- Carries a tyre on a toy's gearmotor. Lamps behind it must shine through to a dome in front.
- Datum: tyre's middle plane on the axle, z outward.
- Shaft: 3 mm, flat 1.0 from the axis, 0.118 N m; clip face z = 23.3.
- Bearing outer ring: 27 × 4, centred on z = 0.
- Fixed parts: radius 9.7 up to z = 16.4; screw heads to z = 17.7 within radius 6.1; everything below z = -3.6 out to radius 28.3.
- Tyre: free bore 59.6, wants 2 % stretch, bed 16.4 wide; groove to radius 30.9 at z = 3.3 to 4.8.
- Dome: skirt radius 28.3 with six notches at 60° for 5 mm bars, notch floors z = 3.5; barb radius 28.7, back face z = 5.6.
- Pole cap: bore 11.5, foot z = 19.8.
- Floor load 10.3 N, side push 10 N at radius 34.
- 40,000 a year; falls of 0.75 m.

Light has to pass and the part takes knocks, which points to clear polycarbonate, injection moulded.

A bell with a 1.5 mm wall reaches over the fixed motor housing. Its D-shaped bore takes the torque and stops 0.2 mm short of the clip. The bearing seat is 26.96 mm across over 2.8 mm, with twelve ribs 0.08 mm proud that the ring crushes and that still grip if the seat comes out loose.

Six spokes leave windows for the light. Each is a T, 5 mm wide and 5.3 mm high. If one spoke alone took the side push, its root would see 10 N × 18.8 mm / 7.4 mm³ = 25 MPa. The roots are blended by 0.6 mm.

The spokes also fill the dome's notches. Between them six ledges at z = 5.8 catch the barb by 0.35 mm, with 0.2 mm of room to click.

The rim's 60.8 mm diameter stretches the tyre by 2 %, and its gate lies under the tyre's groove. A small ring on the bell centres the cap.

The part in CadQuery (millimetres):

```python
"""Wheel hub."""

from math import hypot, radians, tan
import cadquery as cq

DRAFT = 0.75
FIT = 0.05  # play a side between mouldings that locate each other
SLACK = 0.2  # room for the tolerances of a stack of mouldings
RIM_IN = 28.9
RIM_OUT = 30.4
RIM_W = 16.4
MOTOR_FRONT = 15
SHAFT_D = 3
SHAFT_FLAT = 1
BEARING_OD = 27
BEARING_W = 4
SEAT_LAND, SEAT_PRESS = 2.8, 0.04  # a bearing's seat: its length without draft, and its interference
CRUSH, CRUSH_RIBS, CRUSH_D = 0.1, 12, 1  # ribs that the ring crushes: they grip where the seat comes out loose
SPOKES, SPOKE_W, SPOKE_TOP, BELL_TOP, CLIP_SEAT = 6, 5, 3.5, 19.8, 23.3
DOME_CATCH_Z, DOME_SKIRT_R, LEDGE_ARC, LEDGE_ANGLES = 5.8, 28.3, 16, range(22, 360, 360 // SPOKES)
SPOKE_ANGLES = range(0, 360, 360 // SPOKES)
HUB_WALL, SPOKE_RIB, SPOKE_FOOT, SPOKE_BLEND = 1.5, 1.3, -1.8, 0.6


def lean(height):
    """What the draft takes off a wall of that height."""
    return abs(height) * tan(radians(DRAFT))


def revolved(*points, arc=360):
    """A closed section in the XZ plane, revolved about Z."""
    return cq.Workplane("XZ").polyline(points).close().revolve(arc, (0, 0, 0), (0, 1, 0))


def circles(part, z):
    """The round edges of a part at that height, from the smallest to the largest."""
    return part.edges("%CIRCLE").filter(lambda e: abs(e.Center().z - z) < 0.01).sort(lambda e: e.radius())


def turned(part, *angles):
    """Copies of a part, turned about Z."""
    return cq.Workplane().newObject([part.val().moved(cq.Location((0, 0, 0), (0, 0, 1), angle)) for angle in angles])


def crush_ribs(ring_d, way):
    """The ribs of a bearing's seat, with their lead-in toward +z; way is 1 on a journal and -1 in a bore."""
    r, foot = CRUSH_D / 2, -BEARING_W / 2
    rib = revolved((0, foot - 0.3), (r, foot - 0.3), (r, foot + SEAT_LAND), (r - 0.25, foot + SEAT_LAND + 0.8), (0, foot + SEAT_LAND + 0.8))
    return turned(rib.translate((ring_d / 2 + way * (CRUSH - r), 0, 0)), *range(0, 360, 360 // CRUSH_RIBS))


def spoke(inner, outer):
    """A spoke of T section along X, rounded in all corners below its top."""
    under = SPOKE_TOP - HUB_WALL
    side = [(SPOKE_W / 2, SPOKE_TOP), (SPOKE_W / 2 - lean(HUB_WALL), under), (SPOKE_RIB / 2, under), (SPOKE_RIB / 2 - lean(under - SPOKE_FOOT), SPOKE_FOOT)]

    def inside_corner(e):
        return abs(e.Center().z - under) < 0.01 and abs(e.Center().y) < SPOKE_RIB

    def outside_corner(e):
        y, z = abs(e.Center().y), e.Center().z
        return z < SPOKE_FOOT + 0.01 or (abs(z - under) < 0.01 and y > SPOKE_W / 2 - 0.1)

    bar = (
        cq.Workplane("YZ", origin=(inner, 0, 0))
        .polyline([(-y, z) for y, z in side] + side[::-1])
        .close()
        .extrude(outer - inner)
    )
    bar = bar.edges("|X").filter(inside_corner).fillet(HUB_WALL / 2)
    return bar.edges("|X").filter(outside_corner).fillet(0.4)


def shaft_bore():
    length = CLIP_SEAT - MOTOR_FRONT - 2
    base = cq.Workplane("XY", origin=(0, 0, MOTOR_FRONT + 2))
    flat = base.box(2, 4, length, centered=(False, True, False)).translate((SHAFT_FLAT + 0.01, 0, 0))
    lead_in = revolved((0, MOTOR_FRONT + 2), (1.75, MOTOR_FRONT + 2), (0.9, MOTOR_FRONT + 2.85), (0, MOTOR_FRONT + 2.85))
    return base.circle(SHAFT_D / 2 + 0.01).extrude(length).cut(flat).union(lead_in)


seat, half, ceiling = (BEARING_OD - SEAT_PRESS) / 2, RIM_W / 2, BELL_TOP - HUB_WALL
catch = DOME_SKIRT_R + FIT


def spoke_root(e):
    """Whether an edge is where a spoke meets the hub or the rim, below the spoke's top."""
    c = e.Center()
    r = hypot(c.x, c.y)
    return SPOKE_FOOT - 0.1 < c.z < SPOKE_TOP - 0.1 and min(abs(r - seat - 1.65), abs(r - RIM_IN)) < 0.15


# the dome's barb snaps under it
ledge = revolved((RIM_IN + 0.5, half), (catch + 0.3, half), (catch, half - 0.6), (catch, DOME_CATCH_Z), (RIM_IN + 0.5, DOME_CATCH_Z), arc=LEDGE_ARC)

hub = revolved((seat + 0.4, -BEARING_W / 2 - 0.5), (seat + 1.6, -BEARING_W / 2 - 0.5), (seat + 1.7, SPOKE_TOP), (seat + 0.4, SPOKE_TOP), (11.6, BELL_TOP),
               (5.7, BELL_TOP), (5.65, BELL_TOP + 1), (4.6, BELL_TOP + 1), (4.55, BELL_TOP), (3.6, BELL_TOP), (3.55, CLIP_SEAT - SLACK), (0, CLIP_SEAT - SLACK), (0, MOTOR_FRONT + 2),
               (2.65, MOTOR_FRONT + 2), (2.7, ceiling), (10.25, ceiling), (seat - 0.95, BEARING_W / 2), (seat, BEARING_W / 2),
               (seat, BEARING_W / 2 - SEAT_LAND), (seat + 0.05, -BEARING_W / 2 + 0.1))
hub = circles(hub, BELL_TOP)[-1].fillet(1.5 * HUB_WALL)
hub = circles(hub, ceiling).add(circles(hub, SPOKE_TOP)[0]).fillet(HUB_WALL / 2)
hub = hub.union(revolved((RIM_IN + 0.12, -half), (RIM_OUT - 0.15, -half), (RIM_OUT, SPOKE_TOP), (RIM_IN, SPOKE_TOP)))
hub = hub.union(turned(spoke(seat + 1, RIM_IN + 0.5), *SPOKE_ANGLES))
hub = hub.edges().filter(spoke_root).fillet(SPOKE_BLEND)
hub = hub.union(revolved((RIM_IN - 0.12, SPOKE_TOP), (RIM_OUT, SPOKE_TOP), (RIM_OUT - 0.1, half), (RIM_IN - 0.05, half)))
hub = hub.union(turned(ledge, *LEDGE_ANGLES))
hub = hub.union(crush_ribs(BEARING_OD, -1).rotate((0, 0, 0), (1, 0, 0), 180))
hub = hub.cut(shaft_bore())

result = hub
```
